This part closes the front of a boiler's air box and comes off for the yearly service.

- Datum: midway between the two lower fixing points, on the casing's front lips; x right, z up, depth toward the user.
- M5 threads in the casing at x = ±165, z = 0 and 482.
- Spacers on the four screws, 8 mm across and 3 mm long, hold the panel's rear face at depth 3, against a foam seal. The seal runs round the edge, out to x = ±190 and from z = -9 to 492, and pushes back with about 0.36 N per mm along the sides and 0.76 along top and bottom.
- An outer cover rests on this part's top edge at z = 494. Two upright pegs locate it, at x = ±120, depth 9.5, each with a 5 mm spigot 1 mm long.
- The cover's inner faces are at x = ±194 and depth 34. Controls lie below z = -13.
- Indoor air, 30,000 a year.

The seal pushes along the whole edge, but there are only four screws, 482 mm apart up the sides. Stiffness between them decides the shape.

I take 1 mm steel and fold all four edges forward by 24 mm. With a 24 mm strip of the face, a flange has a second moment of about 2,700 mm⁴. Under 0.36 N/mm it bows about 0.4 mm over 482 mm, which foam can follow.

The panel is 384 × 505 mm, which leaves 2 mm to the cover at each side and 7 mm in front. The top flange lies at z = 494 and carries the cover's weight. Its two 5.1 mm holes take the spigots of the pegs, which are projection welded.

The flanges stop short of the corners, so each folds freely without a corner weld. The screw holes are 5.5 mm. The panel is blanked, folded and powder coated with its pegs on.

CAD program (FreeCAD, mm):

```python
"""Sealing panel.

x right, y toward the wall, z up. The brief's datum lies at (0, -243, 87), and its depth runs along -y.
"""

import math

import FreeCAD as App
import Part
from FreeCAD import Vector

T = 1
HALF = 195
HEIGHT = 582
PANEL = -246
RAIL = 22
FLOOR = 100  # floor of the sealed compartment
SPIGOT_D = 5
PEGS = [(-120, -252.5), (120, -252.5)]
SEAL_SCREWS = [(x, z) for x in (-165, 165) for z in (FLOOR - 13, HEIGHT - 13)]
STIFFENER = 24
M5_CLEAR = 5.5

half, low, high = HALF - 3, FLOOR - RAIL - 2, HEIGHT - T


def channel(angle, width, length):
    """The panel with a bend of inside radius T and a leg on two opposite sides."""
    w = width / 2
    c = w - 2 * T  # bend centres at x = -c and c, y = -2 * T
    k = math.sqrt(0.5)

    def point(x, y):
        return Vector(x, y, -length / 2)

    def line(a, b):
        return Part.LineSegment(point(*a), point(*b)).toShape()

    def arc(a, b, c):
        return Part.Arc(point(*a), point(*b), point(*c)).toShape()

    outer, inner = 2 * T * k, T * k
    profile = Part.Wire([
        line((-w, -STIFFENER), (-w, -2 * T)),
        arc((-w, -2 * T), (-c - outer, -2 * T + outer), (-c, 0)),
        line((-c, 0), (c, 0)),
        arc((c, 0), (c + outer, -2 * T + outer), (w, -2 * T)),
        line((w, -2 * T), (w, -STIFFENER)),
        line((w, -STIFFENER), (w - T, -STIFFENER)),
        line((w - T, -STIFFENER), (w - T, -2 * T)),
        arc((w - T, -2 * T), (c + inner, -2 * T + inner), (c, -T)),
        line((c, -T), (-c, -T)),
        arc((-c, -T), (-c - inner, -2 * T + inner), (T - w, -2 * T)),
        line((T - w, -2 * T), (T - w, -STIFFENER)),
        line((T - w, -STIFFENER), (-w, -STIFFENER)),
    ])
    solid = Part.Face(profile).extrude(Vector(0, 0, length))
    solid.Placement = App.Placement(
        Vector(0, PANEL, (low + high) / 2), App.Rotation(Vector(0, 1, 0), angle)
    )
    return solid


sides = channel(0, 2 * half, high - low - 4 * T)
ends = channel(-90, high - low, 2 * half - 4 * T)

screw_holes = [
    Part.makeCylinder(M5_CLEAR / 2, T, Vector(x, PANEL, z), Vector(0, -1, 0))
    for x, z in SEAL_SCREWS
]
peg_holes = [
    Part.makeCylinder((SPIGOT_D + 0.1) / 2, T, Vector(x, y, high - T))
    for x, y in PEGS
]

result = sides.fuse(ends).removeSplitter()
for hole in screw_holes + peg_holes:
    result = result.cut(hole)

Part.show(result)
```
